- Sits at the elbow of a small robot arm and passes the level from one rod to the next, so that the gripper does not tilt.
- Datum: the elbow's pivot; x rearward, z up.
- Three M3 pivot screws: elbow (0, 0), front rod (-11, 17.5), rear rod (38, 18.5). Each screw is fixed in the neighbour, and this piece turns on it.
- The rods lie flat against one face, and the screw heads are on the other.
- The piece keeps its attitude while the arm moves. The front rod pulls or pushes with up to 1.5 N.
- Indoors, 300 a year.

Three parallel pivots in one plane make this a flat plate, and 3 mm acrylic is laser-cut to the outline.

All three holes are 3.2 mm, because the threads are in the neighbours. Round the rod pivots the eyes have a 4 mm radius, which leaves 2.4 mm of sheet beside the hole. The elbow's eye has 5 mm and leaves 3.4 mm, since both rods' forces meet there.

At 1.5 N the two 2.4 mm walls of an eye carry 1.5 / (4.8 x 3) = 0.1 MPa. Strength does not set the sizes; a sound edge round each hole does.

The eyes are joined by hollow arcs of 30, 70 and 110 mm radius. The middle stays solid, so the three pivots keep their distances, on which the gripper's level depends.

The part in build123d (millimetres):

```python
"""Triangle. Three eyes, joined by hollow arcs; the origin is the elbow. Drawn lying flat: y here is the brief's z, up on the arm."""

import math
from build123d import *

SHEET = 3
FREE_D = 3.2
FORE_W = 9
EYE_R = 4
LEVEL_REAR, LEVEL_FRONT = (38, 18.5), (-11, 17.5)


def polar(r, angle, origin=(0, 0)):
    return (origin[0] + r * math.cos(math.radians(angle)), origin[1] + r * math.sin(math.radians(angle)))


def bearing(a, b):
    return math.degrees(math.atan2(b[1] - a[1], b[0] - a[0]))


def knee(a, ra, b, rb):
    """The point ra from a and rb from b, on the left of the way from a to b."""
    d = math.dist(a, b)
    return polar(ra, bearing(a, b) + math.degrees(math.acos((ra**2 + d**2 - rb**2) / (2 * ra * d))), a)


def holes(points, d):
    with Locations(*points):
        Circle(d / 2, mode=Mode.SUBTRACT)


eyes = [((0, 0), FORE_W / 2 + 0.5), (LEVEL_FRONT, EYE_R), (LEVEL_REAR, EYE_R)]
with BuildPart() as plate:
    with BuildSketch():
        with BuildLine():
            for (a, ra), (b, rb), hollow in zip(eyes, eyes[1:] + eyes[:1], (30, 110, 70)):
                centre = knee(a, ra + hollow, b, rb + hollow)
                start, stop = polar(ra, bearing(a, centre), a), polar(rb, bearing(b, centre), b)
                Line(a, start)
                RadiusArc(start, stop, -hollow)
                Line(stop, b)
        make_face()
        for at, r in eyes:
            with Locations(at):
                Circle(r)
        holes([at for at, _ in eyes], FREE_D)
    extrude(amount=SHEET)

result = plate.part
```
